Each pin hinge of a sheet-steel cabinet door needs small supports inside the door's corner. Two back up the end flanges, where either may carry the whole 9 kg door on a collar round the pin. A third, further in, seats a spring 10.8 mm across that pushes with up to 17 N. All three guide a 6 mm pin. The pin's axis is 10 mm from the door's side edge and 9.8 above the inner face of its skin. The side flange's inside bend ends 3.2 from that edge, and the door leaves 18.8 of depth above the skin. The end flange meets the skin with an inside radius of 2. Parts are welded in before painting. With two doors to a cabinet, 18,000 are needed a year, and one shape should serve all places.

An angle does all three jobs: one leg welded to the skin, one shelf for the pin. At 18,000 a year a stamping tool pays, so I blank and bend it from 2 mm S235.

The thickness comes from the door's weight. Ignoring help from the door's flange, 88 N acts 7.8 mm above the leg, on a section 13 × 2: 88 × 7.8 / 8.7 gives about 80 MPa. A 1.2 shelf would see about 240, past the yield of 235.

The width is 13, so the leg's edge is 3.5 from the door's edge and lies flat, just clear of the side bend. It still supports the whole spring. The outside of the bracket's own bend has a radius of 4, so it fits into the door's corner radius of 2 without riding up. The shelf is 17 high, inside the door's depth.

The 6.4 pin hole begins only 2.6 mm above the bend, which would pull it out of shape, so it is drilled after bending.

The model, in FreeCAD:

```python
"""Hinge bracket."""

import FreeCAD as App
import Part
from FreeCAD import Vector

DOOR_T = 1.2
DOOR_V = 1
PIVOT = 12
PIN_HOLE = 6.4
PIVOT_Z = PIVOT - DOOR_V
BRACKET, BRACKET_T = (13, 20, 17), 2  # width, leg, shelf

(width, leg, shelf), t = BRACKET, BRACKET_T


def nearest_edge(shape, point):
    return min(shape.Edges, key=lambda e: e.CenterOfMass.distanceToPoint(point))


profile = [(-leg, 0), (0, 0), (0, shelf), (-t, shelf), (-t, t), (-leg, t), (-leg, 0)]
wire = Part.makePolygon([Vector(-width / 2, y, z) for y, z in profile])
bracket = Part.Face(wire).extrude(Vector(width, 0, 0))
bracket = bracket.makeFillet(2 * t, [nearest_edge(bracket, Vector(0, 0, 0))])
bracket = bracket.makeFillet(t, [nearest_edge(bracket, Vector(0, -t, t))])

pin_hole = Part.makeCylinder(
    PIN_HOLE / 2, t, Vector(0, 0, PIVOT_Z - DOOR_T), Vector(0, -1, 0)
)

result = bracket.cut(pin_hole)
Part.show(result)
```
